Farm water is poured into a drone's spray tank through a wide neck. A removable strainer there must stop grit over 1.5 mm before it reaches the pumps.

- The neck is 100 mm outside and 94 mm inside. Heights are from the strainer's seat.
- It sits on a flat rubber ring with a 92 mm hole; a second ring above it is pressed down by the screw cap.
- The cap's lugs turn on a 101 mm circle and must pass it.
- There is 150 mm of free depth below the seat. The tank's air leaves by the same neck.
- It should pass 40 litres in under 2 minutes by gravity.
- It is lifted out by hand and rinsed, and stands in pesticide and fertiliser.
- 50,000 a year, at the lowest price.

The lowest price means one piece with no mesh to fit, so I mould a basket in polypropylene, which resists the chemicals, and put the slots in its floor. There they lie along the tool's opening and need no slides.

A 99 mm rim, 1.5 mm thick, hangs the basket between the two rubber rings and still passes the cap's lugs. Below it the body is 91.6 mm across, clear of the neck, and tapers over 60 mm so that it leaves the tool and lifts out easily.

Thirty slots, each 1.2 mm wide, stop the 1.5 mm grit. Together they open 940 mm². With the basket full, 58 mm of water drives 0.6 x √(2 x 9.81 x 0.058) = 0.64 m/s through them. That would be 36 L/min, or 67 seconds for 40 litres, if the tank's air had another way out. With a solid wall it has none: the rim sits on its ring and the water covers every slot in the floor. The trapped air soon holds the water up and lets it through only in gulps, which misses the 2 minutes. So the wall has twelve upright air slots, from 5 to 35 mm below the seat. Their height saves the slides. The wall is 2 mm thick and leans 7 mm in 60, so a rib on the tool's core and one on its cavity can meet within it only if the slot is at least 17 mm tall. At 30 mm they meet on a face that leans nearly 3°, and part without rubbing. With half a degree of draft on the ribs' sides, each slot narrows to between 1.0 and 1.25 mm within the wall, so it stops the grit too. With the water kept just below them, 23 mm deep, 0.6 x √(2 x 9.81 x 0.023) = 0.40 m/s passes the floor. That is 23 L/min, or 106 seconds for 40 litres. The air slots open 400 mm², so as much air leaves at 1 m/s, and under 1 mm of water drives it. Debris and escaping air will still slow it; to be tested. A solid bar across the middle ties the strips between the slots together.

The part in FreeCAD (millimetres):

```python
"""Strainer. Slotted basket that hangs in the filler neck by its rim."""

import math
import FreeCAD as App
import Part
from FreeCAD import Vector

SIDES = (1, -1)
TANK_WALL = 3
NECK_D = 100
STRAINER_RIM = 1.5
Z = Vector(0, 0, 1)


def span(x0, x1, y0, y1, z):
    """A rectangle at height z."""
    return Part.makePolygon([Vector(x, y, z) for x, y in ((x0, y0), (x1, y0), (x1, y1), (x0, y1), (x0, y0))])


bore = NECK_D / 2 - TANK_WALL

# rounded corner between the floor and the wall
radius = 2
corner = Vector(bore - 8.3, 0, -60)
away = (Vector(bore - 1.2, 0, 0) - corner).normalize()
lead = radius * math.tan(Vector(1, 0, 0).getAngle(away) / 2)
start = corner - Vector(lead, 0, 0)
end = corner + away * lead
centre = start + Vector(0, 0, radius)
middle = centre + (corner - centre).normalize() * radius

profile = Part.makePolygon([
    end,
    Vector(bore - 1.2, 0, 0),
    Vector(bore + 2.5, 0, 0),
    Vector(bore + 2.4, 0, STRAINER_RIM),
    Vector(bore - 3, 0, STRAINER_RIM),
    Vector(bore - 10, 0, -58),
    Vector(0, 0, -58),
    Vector(0, 0, -60),
    start,
])
wire = Part.Wire(profile.Edges + [Part.Arc(start, middle, end).toShape()])
basket = Part.Face(wire).revolve(Vector(0, 0, 0), Z, 360)

slots = []
for k in range(-7, 8):
    half = math.sqrt(33**2 - (4 * k) ** 2)
    for side in SIDES:
        slots.append(Part.makeBox(1.2, half - 1.5, 2, Vector(4 * k - 0.6, min(side * 1.5, side * half), -60)))
basket = basket.cut(slots)

# air slots; a rib on the tool's core and one on its cavity meet within the wall
core = Part.makeLoft([span(36, 41.8, -0.5, 0.5, -35), span(36, 43.2, -0.75, 0.75, -5)], True, True)
cavity = Part.makeLoft([span(41.7, 48, -0.75, 0.75, -35), span(43.1, 48, -0.5, 0.5, -5)], True, True)
for k in range(12):
    for rib in (core, cavity):
        basket = basket.cut(rib.rotated(Vector(0, 0, 0), Z, 30 * k + 15))

result = basket.removeSplitter()
Part.show(result)
```
